An electronics box of about 3 kg, 160 mm high, has to stand 64 mm off the side plate of a robot's turret so that a camera's cable can hang in a loop behind its rear end; no cable runs past the supports. Two supports do this, one at each pair of M6 screws, which run from inside the box straight through to threads in the plate, 29 and 119 mm above the turret's disc. The plate's top edge lies 137 mm above the disc at the rear support and about 154 mm at the front one. The box's underside is 3 mm above that disc, nothing may rub on the disc, and the robot shakes on stairs in all weathers. Yearly need: 40.

The support only has to be a stiff distance piece in compression, so it is a plain bar, 64 mm deep, 165 mm high and 15 mm thick. I laser-cut that outline from 15 mm aluminium plate, which sets the 64 mm distance directly, and drill the two screw holes edge to edge in a jig.

The holes are 6.6 mm for M6 and 90 mm apart. In 15 mm of thickness they leave 4.2 mm of wall on each side, enough for a long drill to wander a little. The bar starts 2 mm above the disc and ends 4 mm above the box's top, so it backs the box over its whole height. The plate backs the bar only up to its own top edge, 137 mm above the disc at the rear, but that is still past both screws, so the box can't rock about them. The corners are rounded to 2 mm, and the bar is painted.

CAD program (FreeCAD, mm):

```python
"""Box stand."""

import FreeCAD as App
import Part
from FreeCAD import Vector

EAST = Vector(1, 0, 0)
CLEAR = {3: 3.4, 4: 4.5, 5: 5.5, 6: 6.6, 8: 9, 10: 11}  # ISO 273 clearance holes


def grid(us, vs):
    return [(u, v) for u in us for v in vs]


DISC_Z = 351
DISC_T = 20
TURRET_Z, CHEEK_X, CHEEK_T = DISC_Z + DISC_T, 21, 20
BOX_X = 105
BOX_BOLTS = grid((-160, 0), (400, 490))


def drill(shape, d, depth, points, out):
    """Holes from a face that looks along out."""
    return shape.cut([Part.makeCylinder(d / 2, depth, Vector(*p), -out) for p in points])


BOX_STAND = BOX_X - CHEEK_X - CHEEK_T


def make_box_stand():
    """Holds the electronics box off the turret's side plate. X runs from the plate to the box, and Y up: the disc's top is at Y = 371."""
    bottom = TURRET_Z + 2
    p = Part.makeBox(BOX_STAND, 538 - bottom, 15, Vector(0, bottom, 0))
    p = p.makeFillet(2, [e for e in p.Edges if e.BoundBox.ZLength > 14])
    return drill(p, CLEAR[6], BOX_STAND, [(BOX_STAND, z, 7.5) for _, z in BOX_BOLTS[:2]], EAST)


result = make_box_stand()
Part.show(result)
```
